A wafer robot's drive hangs under an aluminium vacuum hub, and this part, twelve a year, closes the hub's floor round the outer shaft and carries its bearings. From the floor's underside, it meets a 110 mm hole through 32 mm of floor, an O-ring of 130 mm mean diameter and four M8 threads on a 170 mm circle; two 6010 bearings (50 x 80 x 16 mm) lie from 64 to 80 mm above and from 0 to 16 mm below, and a nut on the shaft draws their inner rings together. The motor housing's face, with a 110 mm bore, is 16 mm below, and a thin can seals at 19 mm below on an O-ring of 96 mm; both must be centred on the bearings, as the rotor has only 0.5 mm to the can, while the outstretched arm tilts the shaft with about 12 N·m.

Running true matters most here, so the part is turned from 6061. The lower bearing seat and the spigot that centres the housing are cut in one chucking. The spigot is 109.92 mm across and 3 mm high, which leaves 0.08 mm in the housing's bore.

A neck rises through the floor to 80 mm and puts the bearings' middles 80 mm apart, so the arm's tilt loads each with 12 N·m / 0.08 m = 150 N. At 109.9 mm it fills the hub's hole but for 0.05 mm all round, and being of the hub's kind of metal it keeps that gap when warm.

Between the seats the bore narrows to 74 mm. The outer rings rest on these two shoulders, so the shaft's nut takes the play out of both bearings. The can's O-ring has its groove in the lower face, so the can's rim can stay plain.

The part in CadQuery (millimetres):

```python
"""Drive flange. Its spigot centres the motor housing, and with it can and stators, on the bearings."""

import cadquery as cq

CORD = 3.53  # O-ring cord
GROOVE_W, GROOVE_DEPTH = {CORD: 4.7}, {CORD: 2.7}  # 23% squeeze
CLEAR = {8: 9}
B6010 = (50, 59.6, 80, 16)
SEAT_FIT = -0.02
DRIVE_HOLE = 110
DRIVE_FLANGE_D = 190
DRIVE_FLANGE_T = 16
DRIVE_NECK = 80
DRIVE_PCD = 170
CAN_SEAL_D = 96
REGISTER_D = 110
REGISTER_FIT = -0.08
SPIGOT_H = 3

low, seat, neck = -DRIVE_FLANGE_T, (B6010[2] + SEAT_FIT) / 2, DRIVE_HOLE / 2 - 0.05
spigot = (REGISTER_D + REGISTER_FIT) / 2
bottom = low - SPIGOT_H
rim = DRIVE_FLANGE_D / 2

# A profile of (radius, z) turned about z.
body = (
    cq.Workplane("XZ")
    .polyline([
        (seat, bottom + 1), (seat + 1, bottom),
        (spigot - 0.3, bottom), (spigot, bottom + 0.3), (spigot, low),
        (rim - 0.5, low), (rim, low + 0.5), (rim, -0.5), (rim - 0.5, 0),
        (neck, 0), (neck, DRIVE_NECK - 2), (neck - 2, DRIVE_NECK),
        (seat + 1, DRIVE_NECK), (seat, DRIVE_NECK - 1),
        (seat, DRIVE_NECK - B6010[3]), (37, DRIVE_NECK - B6010[3]),
        (37, low + B6010[3]), (seat, low + B6010[3]),
    ])
    .close()
    .revolve(360, (0, 0, 0), (0, 1, 0))
)

# An O-ring's groove of mean diameter CAN_SEAL_D, in the spigot's face
groove = (
    cq.Workplane("XY", origin=(0, 0, bottom))
    .circle((CAN_SEAL_D + GROOVE_W[CORD]) / 2)
    .circle((CAN_SEAL_D - GROOVE_W[CORD]) / 2)
    .extrude(GROOVE_DEPTH[CORD])
)

bolt_holes = (
    cq.Workplane("XY", origin=(0, 0, low))
    .polarArray(DRIVE_PCD / 2, 45, 360, 4)
    .circle(CLEAR[8] / 2)
    .extrude(DRIVE_FLANGE_T)
)

result = body.cut(groove).cut(bolt_holes)
```
